This arm links the shoulder of a palletizing robot to its elbow, 945 mm away. Measure from the shoulder axis and the middle plane.

- Shoulder: one reducer, on the near side only, face at 135 mm. Ø200 pilot; nine M16 screws, six at 84 mm radius and three at 59; a 16 mm dowel at 80.
- Far side: a crank sweeps everything beyond 73 mm, out to 220 mm radius.
- Elbow: the next arm's lugs end 85 mm each side. Ø60 shafts run in 60 × 95 × 23 taper bearings, inner faces at 101 mm, with Ø85 seals inside them. Outside them, a cap closes the near bore, and a Ø95 seal, 8 mm wide, the far one.
- Two 54 × 36 × 30 mm buffers stop the crank at 24° between the arms, and the next arm's tail at 156°.
- Turret, which carries the reducer: two more such buffers, at 154 mm radius and 130 to 166 mm out on the near side, stop this arm 41° back from upright and 86° forward. A 10 mm gauge pin at 165 mm radius, on the side away from the elbow, sets it upright.
- An 18 mm cable bundle runs from shoulder to elbow and is clamped on the way.

Loads: 7,800 N m about the shoulder, 5,000 N m sideways at each swing. 100 a year.

Held on one side and bent sideways at every swing, the arm needs a closed section and a strong hub. A cored ductile iron casting gives both, and the core leaves the way for the cables.

- **Hub.** The plate behind the reducer is 35 mm thick out to 145 mm radius, then thins into the 12 mm wall at about 235 mm, so stiffness doesn't end at a step. A 10 mm boss brings it out to the reducer. The M16 threads are 30 mm deep and stay blind.
- **Far face.** It lies 68 mm from the middle plane at the hub, 5 mm clear of the crank, and sweeps out to full width towards the elbow.
- **Elbow.** Two ears start 90 mm from the middle plane, 5 mm outside the lugs. Both bearings are bored from outside.
- **Openings.** The cable mouth has 60 mm corners, because sideways bending peaks there. A window in the near wall lets the clamps in.

The model, in CadQuery:

```python
"""Lower arm."""

import math
import cadquery as cq


class Around(tuple):
    """A circle (x, y, r) that an outline wraps round."""


SIDE = "XZ"  # x from the shoulder to the elbow, y to the near side, z to the arm's rear
PITCH = {3: 0.5, 4: 0.7, 5: 0.8, 6: 1, 8: 1.25, 10: 1.5, 12: 1.75, 16: 2, 20: 2.5, 24: 3}


def polar(r, angle, about=(0, 0)):
    return (about[0] + r * math.cos(math.radians(angle)), about[1] + r * math.sin(math.radians(angle)))


LOWER_ARM = 945
STOCK = 4  # sand castings: stock on machined faces
HUB_FACE = 135
HUB_PILOT = 200
HUB_HOLES = [polar(r, a + b) for a in (60, 180, 300) for r, b in ((84, -10), (59, 0), (84, 10))]
HUB_BACK, HUB_THREAD, HUB_DOWEL, DOWEL_DEEP = 90, 30, polar(80, 25), 24
ELBOW_LUG, ELBOW_EAR_IN, ELBOW_EAR, ELBOW_FAR_EAR = 85, 90, 127, 133
P7 = 0.04
ELBOW_BEARING_SEAT = 95 - P7
SEAL_WIDE = 7
CAGE_ROOM = 4
ELBOW_SEAL = (70, 85)
ELBOW_CUP = ELBOW_EAR_IN + SEAL_WIDE + CAGE_ROOM
LOWER_NEAR, LOWER_FAR, LOWER_PARTING, LOWER_WALL = 125, -68, 20, 12
HUB_PLATE_R, HUB_RUNOUT_R = 145, 285  # the hub's plate reaches both flanks, and runs out into the near wall
MOUTH_ANGLE, MOUTH_FROM, MOUTH_R = 207, 7, 60  # the cable mouth: the way it faces, its lip from the axis, its corners
SIDE_LUGS, SIDE_LUG_TOP = [(218, 250 + y0 / 5, y0, y1) for y0, y1 in ((-16, 10), (18, 44), (52, 94))], 147  # cast on the lower arm
LOWER_PADS = [(210, 55, -50), (520, 58, -72), (630, 42, -84)]  # for the harness's clamps
PAD_GRIP, PAD_SUNK = 17, 4  # their screws go in from outside
BUFFER_LONG = 54
BUFFER_WIDE = 36
BUFFER_HIGH = 30
BUFFER_HOLES = [(-15, 0), (15, 0)]
BUFFER_THREAD = 14
BUFFER_R = 154
LUG_TOP = 165
STOP_SPAN = (BUFFER_R - BUFFER_LONG / 2, BUFFER_R + BUFFER_LONG / 2)
LOWER_LUG = 153.5
ARMS_SHUT = 24
ARMS_OPEN = 156
DATUM_D = 10
DATUM_DEEP = 16
SHOULDER_DATUM = 165
FIXTURE_D = 6.8
LOWER_FIXTURE = [(575, 30), (575, 66)]
SLOT_PLAY = 0.03
SLOT_FLOAT = 1


def outline(*points, on="XY", z=0):
    """An anticlockwise outline through corners (x, y), rounded corners (x, y, radius) and circles Around((x, y, r))."""
    wraps = [p[2] if isinstance(p, Around) else 0 for p in points]
    ways = []  # the direction of each straight, in degrees
    for k in range(len(points)):
        n = (k + 1) % len(points)
        dx, dy = points[n][0] - points[k][0], points[n][1] - points[k][1]
        ways.append(math.degrees(math.atan2(dy, dx) - math.asin((wraps[n] - wraps[k]) / math.hypot(dx, dy))))
    bends = []
    for k, (point, wrap) in enumerate(zip(points, wraps)):
        spot, come, go = point[:2], ways[k - 1], ways[k]
        if wrap:
            sweep_angle = (go - come) % 360
            bends.append([polar(wrap, come - 90 + sweep_angle * share, spot) for share in (0, 0.5, 1)])
        elif len(point) > 2:
            turn = (go - come + 180) % 360 - 180
            half = math.radians(abs(turn) / 2)
            back = point[2] * math.tan(half)
            crown = polar(point[2] * (1 / math.cos(half) - 1), come + turn / 2 + math.copysign(90, turn), spot)
            bends.append([polar(-back, come, spot), crown, polar(back, go, spot)])
        else:
            bends.append([spot])
    work = cq.Workplane(on).workplane(offset=z).moveTo(*bends[-1][-1])
    for bend in bends:
        work = work.lineTo(*bend[0])
        if len(bend) == 3:
            work = work.threePointArc(bend[1], bend[2])
    return work.close()


def oblong(x0, x1, y0, y1, r, on="XY", z=0):
    return outline((x0, y0, r), (x1, y0, r), (x1, y1, r), (x0, y1, r), on=on, z=z)


def holes(d, z0, z1, at=((0, 0),), on="XY"):
    return cq.Workplane(on).workplane(offset=z0).pushPoints(list(at)).circle(d / 2).extrude(z1 - z0)


def turned(profile, at=(0, 0)):
    """A profile of (radius, height) revolved about an upright axis."""
    return cq.Workplane("XZ", origin=(*at, 0)).polyline(profile).close().revolve(360, (0, 0, 0), (0, 1, 0))


def seat(d, mouth, floor, at=(0, 0), lead=1):
    """A fitting bore with a lead-in chamfer at its mouth."""
    inward = math.copysign(lead, floor - mouth)
    return turned([(0, mouth), (d / 2 + lead, mouth), (d / 2, mouth + inward), (d / 2, floor), (0, floor)], at)


def tapped(d, mouth, end, at=((0, 0),), on="XY"):
    """Blind threads; the tap drill goes three pitches further."""
    drill = holes(d - PITCH[d], end, end + math.copysign(3 * PITCH[d], end - mouth), at, on)
    return holes(d, mouth, end, at, on).union(drill)


def drafted(points, z0, z1, parting, draft):
    """A cast slab that tapers away from its parting."""
    upper = outline(*points, z=parting).extrude(z1 - parting, taper=draft)
    lower = outline(*points, z=parting).extrude(z0 - parting, taper=draft)
    return upper.union(lower)


def countersunk(d, mouth, end, at, sunk=0):
    """Clearance holes for ISO 10642 screws, whose heads are 2.24 d across; in a cast face the cone begins sunk before the head."""
    clear, head, inward = 0.55 * d, 1.12 * d, math.copysign(1, end - mouth)
    top = mouth - inward * sunk
    return turned([(0, top), (head + sunk, top), (clear, mouth + inward * (head - clear)), (clear, end), (0, end)], at)


def dowel_slot(d, at, mouth, deep):
    """The pilot centres and the dowel only clocks, so its slot lies along the radius."""
    angle = math.degrees(math.atan2(at[1], at[0]))
    wide = d + SLOT_PLAY
    return cq.Workplane(origin=(*at, mouth)).slot2D(wide + 2 * SLOT_FLOAT, wide, angle).extrude(-deep)


ARM_SEATS = [  # the crank's near ear meets one buffer as the arms shut, and the upper arm's tail the other as they open
    cq.Plane(
        cq.Location((0, 0, 0), (0, 0, 1), -ARMS_SHUT)
        * cq.Location((265, 14, LOWER_PARTING), (0, 0, 1), 18)
        * cq.Location((0, 0, 0), (1, 0, 0), 90)
        * cq.Location((0, 0, -BUFFER_HIGH))
    ),
    cq.Plane(
        cq.Location((LOWER_ARM, 0, 0), (0, 0, 1), -ARMS_OPEN)
        * cq.Location((259, -12.5, LOWER_PARTING), (1, 0, 0), -90)
        * cq.Location((0, 0, -BUFFER_HIGH))
    ),
]


def lower_plan(inset):
    """The far face sweeps out from the hub, which leaves room for the crank, to the full width of the fork."""
    return outline(
        (-200, LOWER_FAR + inset), (300, LOWER_FAR + inset, 1200), (850, -LOWER_NEAR + inset, 300),
        (1100, -LOWER_NEAR + inset), (1100, 200), (-200, 200), on=SIDE, z=-250,
    ).extrude(500)


def fork_root(back=0):
    return [(1100, -150), (1100, 220), (680 - back, 220), (715 - back, 85, 120), (862 - back, 4, 22), (700 - back, -85), (700 - back, -150)]


def lower_arm_blank():
    side = [Around((0, 14, 140)), (150, -52, 90), (400, -24, 1100), (670, -40, 1100), (840, -73, 250), Around((LOWER_ARM, 0, 74)), (480, 159, 1500)]
    arm = drafted(side, -LOWER_NEAR - 5, LOWER_NEAR, LOWER_PARTING, draft=3).faces("<Z or >Z").edges().fillet(6)
    arm = arm.intersect(lower_plan(0))
    for x, d, z0, z1 in (
        (0, 232, LOWER_NEAR - 5, HUB_FACE + 5 + STOCK),
        (LOWER_ARM, 122, LOWER_NEAR - 5, ELBOW_EAR + STOCK),
        (LOWER_ARM, 122, -LOWER_NEAR + 5, -ELBOW_FAR_EAR - STOCK),
    ):
        arm = arm.union(cq.Workplane(origin=(x, 0, z0)).circle(d / 2).extrude(z1 - z0, taper=3))
    flank = [polar(BUFFER_HIGH, LOWER_LUG + 90, polar(r, LOWER_LUG)) for r in (105, *STOP_SPAN)]
    for (x0, y0), top in zip(flank, (LOWER_NEAR + 2, LUG_TOP)):  # stop lug
        lug = outline((x0, -y0), (x0, y0), flank[2], (flank[2][0], -flank[2][1]), z=HUB_BACK - 4)
        arm = arm.union(lug.extrude(top - HUB_BACK + 4))
    for place in ARM_SEATS:
        arm = arm.union(oblong(-BUFFER_LONG / 2 - 2, BUFFER_LONG / 2 + 2, -BUFFER_WIDE / 2 - 2, BUFFER_WIDE / 2 + 2, 5, on=place).extrude(-46))
    for lug in SIDE_LUGS:
        cast = oblong(*lug, 5, z=LOWER_NEAR - 2).extrude(SIDE_LUG_TOP - LOWER_NEAR + 2, taper=3)
        arm = arm.union(cast.faces(">Z").edges().fillet(2))
    return arm


def lower_arm_room():
    inside = [Around((0, 14, 124)), (146, -37, 50), (400, -9, 1100), (670, -25, 1100), (860, -60, 12), (860, 74, 12), (480, 144, 1500)]
    fork = outline(*fork_root(), z=-ELBOW_EAR_IN).extrude(2 * ELBOW_EAR_IN).faces("|Z").edges().fillet(18)
    cable_way = oblong(-28, 42, -42, 42, 20, on="YZ", z=760).extrude(120)
    cable_lips = oblong(-60, 70, -42, 42, 10, on="YZ", z=780).extrude(100)  # blunts its lips
    cable_mouth = (
        oblong(MOUTH_FROM, 260, LOWER_FAR + LOWER_WALL + 1, HUB_BACK - 4, MOUTH_R, on=SIDE, z=-200)
        .extrude(400)
        .rotate((0, 0, 0), (0, 0, 1), MOUTH_ANGLE)
    )
    lower_window = outline((487, 22, 8), (658, 8, 8), (658, 68, 8), (487, 96, 8), z=60).extrude(80)
    room = (
        drafted(inside, -LOWER_NEAR, LOWER_NEAR - LOWER_WALL, LOWER_PARTING, draft=3)
        .intersect(lower_plan(LOWER_WALL))
        .cut(outline(*fork_root(24), z=-150).extrude(300))
        .cut(turned([(0, HUB_BACK), (HUB_PLATE_R, HUB_BACK), (HUB_RUNOUT_R, LOWER_NEAR), (0, LOWER_NEAR)]))
        .union(fork)
        .union(cable_way)
        .union(cable_lips)
        .union(cable_mouth)
        .union(lower_window)
    )
    for x, y, z in LOWER_PADS:
        room = room.cut(holes(26, z - 30, z, [(x, y)]))
    return room


elbow = (LOWER_ARM, 0)
arm = (
    lower_arm_blank()
    .cut(lower_arm_room())
    .cut(holes(250, HUB_FACE + 5, 160))
    .cut(seat(HUB_PILOT, HUB_FACE + 5, HUB_FACE))
    .cut(tapped(16, HUB_FACE, HUB_FACE - HUB_THREAD, HUB_HOLES))
    .cut(dowel_slot(16, HUB_DOWEL, HUB_FACE, DOWEL_DEEP))
    .cut(holes(DATUM_D, LUG_TOP, LUG_TOP - DATUM_DEEP, [(-SHOULDER_DATUM, 0)]))
)
for place in ARM_SEATS:
    arm = arm.cut(tapped(6, 0, -BUFFER_THREAD, BUFFER_HOLES, on=place))
for s, face in ((1, ELBOW_EAR), (-1, ELBOW_FAR_EAR)):
    arm = (
        arm.cut(holes(140, s * face, s * 160, [elbow]))
        .cut(seat(ELBOW_BEARING_SEAT, s * face, s * ELBOW_CUP, elbow))
        .cut(seat(ELBOW_SEAL[1], s * ELBOW_CUP, s * ELBOW_LUG, elbow))
    )
for x, y, z in LOWER_PADS:
    arm = arm.cut(countersunk(8, z - PAD_GRIP, z, (x, y), sunk=PAD_SUNK))
arm = arm.cut(holes(FIXTURE_D, -130, 0, LOWER_FIXTURE))

result = arm
```
